Design the arm that shares a robot's weight between a drive wheel and a caster. It stands upright, lengthwise, and rocks 2.5 degrees each way on a 25 mm pin that is fixed in it. The pin's axis is the datum.

- Wheel reducer: 240 mm behind and 5 below; 90 mm pilot, eight M8 screws on a 110 mm circle, flange 12 thick.
- Caster: its steel mounting plate has its top 22 mm above the datum and ends 105 ahead. The swivel is 195 ahead, and the wheel's contact lies up to 24 mm from it.
- Rubber stops, 20 mm across, have their tops 20 mm below the datum, at 85 ahead and 355 behind.

The caster pushes up with 2.8 kN in a stop at 1 m/s², 38 mm inboard of the arm; the wheel with 1.9 kN, 42 mm outboard. Dry indoor use. We build 1,000 a year.

All interfaces lie in or beside one upright plane, so the arm is a single plate: 20 mm S355, laser-cut, welded to the caster's mount, then bored for pin and reducer in one set-up so that welding can't shift them. The thickness also gives the reducer's M8 screws 13 mm of thread.

The plate laps the mount by 40 mm for the weld. Its weakest section is at the inner end of that lap, where it is 29 mm deep. With the caster's wheel swung ahead, 2,800 x 114/(20 x 29²/6) = 114 MPa in bending; the twist from its 38 mm offset adds about 40 MPa of shear.

Round the reducer's bore the eye has a 65 mm radius. Two lands on the lower edge are set so that they meet the stops at 2.5 degrees. Wheel and caster pull to opposite sides, so their tilts largely cancel at the pin. Three 9 mm holes clamp the plate for boring.

The model, in CadQuery:

```python
"""Rocker."""

import math
import cadquery as cq

PAD_LEVEL = 60
PLATE = 20
PIN = 25
LEAD_IN = 0.5
PIVOT_Z = 95
WHEEL_RADIUS = 90
ROCKER_Y = -240
ROCKER_SWING = 2.5
ROCKER_EYE = 65
HUB = 32
FRONT_CASTER = (304, -435)
CASTER_HEIGHT = 105
MOUNT_THICK = 12
MOUNT_TONGUE = 90
MOUNT_LAP = 40
BUFFER = 20
BUFFER_HEIGHT = 15
ROCKER_BUFFERS = (-325, 115)
WHEEL_REDUCER = {"circle": 110, "pilot": 90}
FREE = {3: 3.4, 4: 4.5, 5: 5.5, 6: 6.6, 8: 9, 10: 11}


def sin(angle):
    return math.sin(math.radians(angle))


def cos(angle):
    return math.cos(math.radians(angle))


def tan(angle):
    return math.tan(math.radians(angle))


def polar(radius, angle, about=(0, 0)):
    return about[0] + radius * cos(angle), about[1] + radius * sin(angle)


def circle_of(diameter, angles, about=(0, 0)):
    return [polar(diameter / 2, a, about) for a in angles]


EIGHT = [22.5 + 45 * k for k in range(8)]


def turned(points):
    """A solid of revolution about Z through (radius, z) points."""
    return cq.Workplane("XZ").polyline(points).close().revolve(360, (0, 0, 0), (0, 1, 0))


def bore(diameter, length=PLATE):
    """The cutter for an H7 bore up from the origin, with a lead-in at both ends."""
    r, c = diameter / 2, LEAD_IN
    return turned([(0, 0), (r + c, 0), (r, c), (r, length - c), (r + c, length), (0, length)])


ROCKER_WHEEL = (-ROCKER_Y, WHEEL_RADIUS - PIVOT_Z)
ROCKER_BORES = [((0, 0), PIN), (ROCKER_WHEEL, WHEEL_REDUCER["pilot"])]
ROCKER_SCREWS = circle_of(WHEEL_REDUCER["circle"], EIGHT, ROCKER_WHEEL)
ROCKER_CLAMPS = [(-85, 32), (105, 6), (140, 6)]  # they hold it while it is bored


def buffer_land(reach, level, angle):
    """The height, from the pivot, of an edge that meets its buffer at the end of the swing."""
    return level + BUFFER_HEIGHT + (abs(reach) + BUFFER / 2) * tan(angle) - PIVOT_Z


MOUNT_TOP = CASTER_HEIGHT + MOUNT_THICK - PIVOT_Z


def rocker_blank():
    """X runs from the pivot toward the wheel, Y is up."""
    step = FRONT_CASTER[1] + MOUNT_TONGUE - ROCKER_Y
    front, rear = (y - ROCKER_Y for y in ROCKER_BUFFERS)
    front_land, rear_land = (buffer_land(x, PAD_LEVEL, ROCKER_SWING) for x in (front, rear))
    lap = [(step - MOUNT_LAP, MOUNT_TOP), (step, MOUNT_TOP)]
    outline = [
        *lap, (step, 0), (front - 16, front_land), (front + 16, front_land),
        (-20, -HUB), (20, -HUB), (80, -22), (ROCKER_WHEEL[0], -16),
        (rear - 16, rear_land), (rear + 16, rear_land), (rear + 16, rear_land + 16),
        (ROCKER_WHEEL[0], HUB), (0, 36), (step + 10, MOUNT_TOP + 32), (step - MOUNT_LAP, MOUNT_TOP + 16),
    ]
    eye = cq.Workplane("XY").center(*ROCKER_WHEEL).circle(ROCKER_EYE).extrude(PLATE)
    return (
        cq.Workplane("XY")
        .polyline(outline)
        .close()
        .extrude(PLATE)
        .union(eye)
        .edges("|Z")
        .filter(lambda e: abs(e.Center().y - MOUNT_TOP) > 0.01)
        .fillet(6)
    )


part = rocker_blank()
for place, diameter in ROCKER_BORES:
    part = part.cut(bore(diameter).translate((*place, 0)))
for places, diameter in ((ROCKER_SCREWS, 8), (ROCKER_CLAMPS, FREE[8])):
    part = part.cut(cq.Workplane("XY").pushPoints(places).circle(diameter / 2).extrude(PLATE))

result = part
```
